Three of these hold a hardened 3 mm toothed sector to the 2.5 mm steel arm that it drives in a van's window regulator, which makes 300,000 a year. Both sheets have 6 mm holes, and the sector's hole opens to 10 mm at its front in a 90° countersink; a fixed plate passes 3.6 mm in front of the sector. At motor stall one of them can carry up to 2.6 kN in shear, in either direction, in a wet door.

The joint must not work loose under a load that reverses, so the shank should fill its holes. A solid rivet does that as it is upset, and it needs no thread or locking.

At 6 mm the shear stress is 2,600 N / 28.3 mm² = 92 MPa, which C10C carries. This soft heading steel also upsets cold without cracking. Each rivet is headed in one blow and zinc plated before fitting.

The head is a 90° cone, 9.6 mm across, that sits in the countersink and ends flush with the sector, so nothing stands out toward the plate. The closing head is formed on the arm's side, where the sheet is soft: 9 mm across and 2 mm high, with a rounded edge. The hardened sector only has to receive the finished cone.

The model, in OpenSCAD:

```openscad
// Sector rivet.

$fn = 96;

ARM_T = 2.5;
PANEL_H = 3;
SECTOR_T = PANEL_H;
RIVET_D = 6;
RIVET_HEAD = 10;
RIVET_TAIL = [9, 2];

RIVET = [
    [RIVET_D / 2, SECTOR_T - (RIVET_HEAD - RIVET_D) / 2],
    [RIVET_HEAD / 2 - 0.2, SECTOR_T - 0.2],
    [RIVET_HEAD / 2 - 0.2, SECTOR_T]
];

// Half section of a solid of revolution from [radius, z] points.
module turned(profile) {
    polygon(concat(
        [[0, profile[0][1]]],
        profile,
        [[0, profile[len(profile) - 1][1]]]
    ));
}

// Half section of the head that riveting leaves under level z.
module upset(size, z) {
    d = size[0];
    h = size[1];
    r = h / 2;
    translate([0, z - h])
        hull() {
            square([d / 2 - r, h]);
            translate([0, r]) square([d / 2, h - r]);
            translate([d / 2 - r, r]) circle(r);
        }
}

module rivet() {
    rotate_extrude()
        union() {
            turned(concat([[RIVET_D / 2, -ARM_T]], RIVET));
            upset(RIVET_TAIL, -ARM_T);
        }
}

rivet();
```
